- Closes the electronics end of a robot joint, and comes off for repairs.
- Datum: joint axis Z, with zero at the joint's centre.
- Housing: Ø96 round the axis, cut by a plane that crosses the axis at Z 31 and slants by 20°.
- A foam gasket, 2 thick, is stuck on that cut, from Ø90.4 to Ø98. It seals when squeezed to 1.35.
- Four pillars with M3 threads end at Z 52.6, on Ø82, at 45° to the slant's direction.
- Inside: a Ø88.4 circuit board up to Z 44.6, with plugs and leads up to about Z 51.
- Customers see it and touch it. It meets steam, milk and wiping, and must keep to IP54.
- 1,500 a year.

A visible shell needed 1,500 times a year suits injection moulding. PC-ABS takes knocks and comes out of the mould glossy, without paint. The mould parts on the slanted rim.

The wall is 2 mm, with 1.5° of draft, and still clears the board by about 1 mm. The top is crowned by 1 mm, so that water runs off. A bead, 2 mm proud, runs round the rim. It widens the edge to 4 mm or more, so that it presses on most of the gasket's width.

The screws sit in notches that run out through the cap's edge. These pull straight out of the mould, and drain. Their floors lie at Z 54.6, which leaves 2 mm of plastic between screw head and pillar. The pillars stop the cap, so the gasket's squeeze doesn't depend on how hard a technician tightens.

The model, in build123d:

```python
"""Large cap."""

import math
from dataclasses import dataclass
from build123d import *

CLEAR = {2.5: 2.9, 3: 3.4, 4: 4.5, 6: 6.6}
PLAY = 0.02  # off the radius of a spigot
BEARING_GRIP = 0.008
SEAM_GAP = 2.5  # the band's lip works in it
SOCKET_DEPTH = 10
SPIGOT = SEAM_GAP + SOCKET_DEPTH
BAND_STRETCH = 0.012
SPLINE_PROUD = 3.5  # circular spline beyond the housing's face
FLANGE_RELIEF = 1
FRONT_PLATE = 3.5
REAR_PLATE = 7
REAR_FLOOR = 2
COIL_ROOM = 1
WAVE_HIGH = 1.4
BRAKE_LENGTH = 12
ENCODER_GAP = 0.5
MOTOR_RING = 3
OUTPUT_HUB = 3.5
READER = 1.5
CARRIER_WEB = 1.5
SHIM = 0.5
TUBE_STEP = 0.25
TUBE_BEARING_WIDE = 4
LOWER_PILLAR = 25
UPPER_PILLAR = 8
BOARD = 1.6
BOARD_ROOM = 17
CAP_WALL, CAP_DRAFT, CAP_CROWN = 2, 1.5, 1
BEAD_PROUD, BEAD_HIGH, BEAD_ROUND = 2, 3, 1.5
NOTCH_WIDE, NOTCH_DEEP, NOTCH_DRAFT, NOTCH_ROUND = 6.4, 5.4, 2, 0.4
GASKET_SQUEEZED = 1.35


@dataclass(frozen=True)
class Joint:
    """One size of joint module. Its origin is where the stub's axis (+x) crosses the joint's (z); the cap is up."""
    name: str
    radius: float  # barrel
    nose: float  # origin to the output face
    top: float  # origin to the cap's top
    stub: float  # origin to the stub's mouth
    seam: float  # height of the slanted opening on the axis
    slant: float
    blend: float  # between stub and barrel
    cap_round: float
    screws: int  # on each circle of the output
    pillars: int  # these take the cap's screws
    pillar_r: float
    pillar_start: float
    gear_size: int
    gear_r: float
    gear_length: float
    gear_bolt_r: float
    gear_screw: float
    gear_pilot_r: float  # the H7 bore in the flexspline's brim
    race_r: float
    spline_r: float
    spline_wide: float
    spline_bolt_r: float
    stator_r: float
    stack: float
    overhang: float  # end windings
    rim: float  # bare rim of the stack
    gap_r: float
    rotor_r: float  # bore of the magnet ring
    bearing: int
    journal_r: float
    bearing_r: float
    bearing_wide: float
    seal_r: float
    seal_wide: float
    track_r: float  # of the second seal, on the shaft's nose
    nose_seal_r: float
    wave_bore_r: float
    wave_thick: float
    wave_free: float  # the wave washer's free height
    spline_ring: float  # bores of the gear unit's O-rings
    brim_ring: float
    shaft_bore_r: float
    tube_r: float
    tube_bore_r: float
    tube_bearing: int
    tube_bearing_r: float
    brake_r: float
    brake_bolt_r: float
    board_r: float

    neck_r = property(lambda j: j.radius - 0.5)
    band_r = property(lambda j: j.radius - 1.5)
    band_bore_r = property(lambda j: j.band_r * (1 - BAND_STRETCH))
    socket_r = property(lambda j: j.radius - 5)
    throat_r = property(lambda j: j.radius - 7.5)
    spigot_r = property(lambda j: j.socket_r - PLAY)
    teeth_r = property(lambda j: j.gear_size * 1.27)  # the size is the pitch circle in tenths of an inch
    coil_room_r = property(lambda j: j.stator_r - j.rim / 2)
    nose_r = property(lambda j: j.journal_r - 0.5)
    front_seat_r = property(lambda j: j.bearing_r - BEARING_GRIP)
    shoulder_r = property(lambda j: j.journal_r + 1.4)
    plate_r = property(lambda j: j.gear_r - 0.5)
    rear_bolt_r = property(lambda j: j.gear_r - 5)
    board_hole_r = property(lambda j: j.tube_r + 1)
    tube_seat_r = property(lambda j: j.tube_r + TUBE_STEP)
    flat_r = property(lambda j: j.track_r + 0.1)  # the shaft's flats; the wave generator passes over the seal's track
    carrier_bore_r = property(lambda j: j.brake_bolt_r - 2.5)
    carrier_boss_r = property(lambda j: j.tube_bearing_r + 1.5)
    encoder_r = property(lambda j: j.brake_bolt_r - 5)
    shaft_bearing_size = property(lambda j: (j.journal_r, j.bearing_r, j.bearing_wide))
    tube_bearing_size = property(lambda j: (j.tube_r, j.tube_bearing_r, TUBE_BEARING_WIDE))
    spline_z = property(lambda j: -j.nose - SPLINE_PROUD)
    brim_z = property(lambda j: j.spline_z + j.gear_length)
    seat_z = property(lambda j: j.brim_z + FRONT_PLATE)
    stack_z = property(lambda j: j.seat_z + COIL_ROOM + j.overhang)
    board_z = property(lambda j: j.top - BOARD_ROOM)
    deck_z = property(lambda j: j.board_z - LOWER_PILLAR)  # back of the rear plate
    shelf_z = property(lambda j: j.deck_z - REAR_PLATE)
    rear_bearing_z = property(lambda j: j.deck_z - REAR_FLOOR - WAVE_HIGH - j.bearing_wide)
    carrier_z = property(lambda j: j.deck_z + BRAKE_LENGTH)
    motor_ring_z = property(lambda j: j.carrier_z + SHIM)
    reader_z = property(lambda j: j.motor_ring_z + MOTOR_RING + ENCODER_GAP)
    web_z = property(lambda j: j.reader_z + READER + CARRIER_WEB)  # back of the encoder carrier, and the output's reader
    output_ring_z = property(lambda j: j.web_z + READER)  # its hub stands on the inner ring of the tube's bearing
    tube_bearing_z = property(lambda j: j.output_ring_z - TUBE_BEARING_WIDE)
    tube_end_z = property(lambda j: j.output_ring_z + OUTPUT_HUB)
    nose_seal_z = property(lambda j: j.spline_z - FLANGE_RELIEF - j.seal_wide)
    flange_z = property(lambda j: -j.nose - SPIGOT)
    gear_thread = property(lambda j: j.gear_screw - (j.gear_length - j.spline_wide - 1) - FRONT_PLATE + 1)
    rear_start = property(lambda j: j.pillar_start + 90 / j.pillars)
    opening = property(lambda j: Plane((0, 0, j.seam), x_dir=(cos(j.slant), 0, sin(j.slant)), z_dir=(-sin(j.slant), 0, cos(j.slant))))
    mouth = property(lambda j: Plane((j.stub, 0, 0), x_dir=(0, 0, 1), z_dir=(1, 0, 0)))


LARGE = Joint("Large", radius=48, nose=49.5, top=60, stub=64, seam=31, slant=20, blend=7, cap_round=5, screws=12, pillars=4, pillar_r=41, pillar_start=45,
              gear_size=20, gear_r=45, gear_length=28.5, gear_bolt_r=42, gear_screw=30, gear_pilot_r=35, race_r=36.5, spline_r=35, spline_wide=7.5, spline_bolt_r=31,
              stator_r=35, stack=18, overhang=5, rim=2, gap_r=25.5, rotor_r=20, bearing=6805, journal_r=12.5, bearing_r=18.5, bearing_wide=7,
              seal_r=16, seal_wide=4, track_r=11, nose_seal_r=14, wave_bore_r=15.5, wave_thick=0.7, wave_free=3, spline_ring=54, brim_ring=75,
              shaft_bore_r=9.5, tube_r=8.5, tube_bore_r=7, tube_bearing=6703, tube_bearing_r=11.5, brake_r=31.5, brake_bolt_r=28, board_r=44.2)
SUBTRACT = Mode.SUBTRACT


def sin(angle):
    return math.sin(math.radians(angle))


def cos(angle):
    return math.cos(math.radians(angle))


def tan(angle):
    return math.tan(math.radians(angle))


def cap_rim(j):
    return j.opening.offset(GASKET_SQUEEZED)


def cap_body(j, wall=0):
    """The crowned, drafted pot that the cap is cut from; with a wall, the room in it."""
    low, high = j.seam - j.radius * tan(j.slant) - 5, j.top - wall
    foot, edge = j.radius - wall + 0.2, j.radius - wall + 0.2 - (high - low) * tan(CAP_DRAFT)
    with BuildPart() as body:
        with BuildSketch(Plane.XZ) as sketch:
            with BuildLine():
                Polyline((0, high + CAP_CROWN), (0, low), (foot, low), (edge, high))
                TangentArc((0, high + CAP_CROWN), (edge, high), tangent=(1, 0))
            make_face()
            fillet(sketch.vertices().sort_by_distance((edge, high))[0], j.cap_round - wall)
        revolve(axis=Axis.Z)
    return body.part


def slanted_outline(j, r):
    """A circle about the joint's axis as the slanted opening cuts it."""
    with BuildSketch() as sketch:
        Ellipse(r / cos(j.slant), r)
    return sketch.sketch


def cap_pockets(j, wide, low, floor_round=0):
    """Round-ended prisms from each screw out through the cap's edge, from the height low upward."""
    with BuildPart() as pockets:
        with BuildSketch(Plane.XY.offset(low)):
            with PolarLocations(j.pillar_r + wide, j.pillars, j.pillar_start):
                SlotCenterToCenter(2 * wide, wide)
        extrude(amount=j.top + CAP_CROWN + 1 - low, taper=-NOTCH_DRAFT)
        if floor_round:
            fillet(pockets.edges().group_by(Axis.Z)[0], floor_round)
    return pockets.part


def cap_room(j):
    """The inside of the cap, less the bosses that sit on the pillars."""
    with BuildPart() as room:
        add(cap_body(j, CAP_WALL))
        add(cap_pockets(j, NOTCH_WIDE + 1.5 * CAP_WALL, j.board_z + BOARD + UPPER_PILLAR), mode=SUBTRACT)
        fillet(room.edges(Select.NEW), CAP_WALL / 4)
    return room.part


def cap_skin(j):
    """The cap's outside, with the bead on its slanted rim and a notch for each screw's head."""
    with BuildPart() as skin:
        extrude(cap_rim(j) * slanted_outline(j, j.radius + BEAD_PROUD), BEAD_HIGH, dir=(0, 0, 1))
        fillet(skin.faces().sort_by(Axis.Z)[-1].edges(), BEAD_ROUND)
        add(cap_body(j))
        split(bisect_by=cap_rim(j), keep=Keep.TOP)
        add(cap_pockets(j, NOTCH_WIDE, j.top - NOTCH_DEEP, NOTCH_ROUND), mode=SUBTRACT)
    return skin.part


j = LARGE

with BuildPart() as part:
    add(cap_skin(j))
    add(cap_room(j), mode=SUBTRACT)
    with Locations((0, 0, j.top)):
        with PolarLocations(j.pillar_r, j.pillars, j.pillar_start):
            Hole(CLEAR[3] / 2, NOTCH_DEEP + 4)

result = part.part
```
